Electronics on a rack 172 mm wide have to stay dry at 4,500 m, where the sea presses with 46 MPa, and the builder needs four vessel bodies a year for them. Each end takes a flat cap with a 250 mm flange, a spigot of 180.9 mm that reaches in 27 mm and carries two O-rings, and four M6 screws on a 215 mm circle; the flanges are to stand 464 mm apart. A battery lies 138 mm below the axis, the hull's roof leaves 248 mm of width from 45 mm above it, saddles bored to suit clamp the body from outside, and racks and caps come out often for service.

Outside pressure squeezes the wall hardest at its bore. A 250 mm outside and a 180 mm bore give 2 × 46 × 125² / (125² − 90²) = 191 MPa, and 193 MPa in the slightly wider seal bores. Aluminium 6061-T6 yields at 275 MPa. A 25 mm wall round the same bores would reach about 242 MPa, which leaves too little.

The caps press on the ends with 46 × 49,087 mm² = 2.26 MN. The end faces carry that at about 100 MPa.

The body is cut from seamless tube, so there is no weld to soften the metal. Each end is bored to 181 mm for the O-rings, with a cone at the mouth that leads them in unharmed each time the cap goes back. The M6 threads are 16 mm deep and only hold the caps on at the surface. Beside them the wall's stress is higher, which a pressure test must prove. Hard anodising protects the outside and the seal bores.

The model, in OpenSCAD:

```openscad
// Vessel tube.

$fn = 96;

VESSEL_D = 250;
VESSEL_BORE = 180;
VESSEL_SEAL = 181;
VESSEL_L = 464;
LID_PCD = 215;

// M6
PITCH = 1;
TAP_DRILL = 5;

eps = 0.01;

// Cylinder up from the origin, overlapping the face that it opens.
module drill(d, depth) {
    translate([0, 0, -eps])
        cylinder(d = d, h = depth + eps);
}

// Blind threads, drilled three pitches deeper.
module tap(d, depth) {
    drill(TAP_DRILL, depth + ceil(3 * PITCH));
    drill(d, depth);
}

// Revolves a profile of (diameter, z) corners about Z.
module turn(corners) {
    rotate_extrude($fn = 360)
        polygon([for (c = corners) [c[0] / 2, c[1]]]);
}

module lid_taps() {
    for (a = [0 : 90 : 270])
        rotate([0, 0, a])
            translate([LID_PCD / 2, 0, 0])
                tap(6, 16);
}

mouth = [[VESSEL_SEAL + 2, 0], [VESSEL_SEAL, 3], [VESSEL_SEAL, 29], [VESSEL_BORE, 30]];

difference() {
    turn(concat(
        [[VESSEL_D, 0]],
        mouth,
        [for (i = [len(mouth) - 1 : -1 : 0]) [mouth[i][0], VESSEL_L - mouth[i][1]]],
        [[VESSEL_D, VESSEL_L]]
    ));
    lid_taps();
    translate([0, 0, VESSEL_L])
        mirror([0, 0, 1])
            lid_taps();
}
```
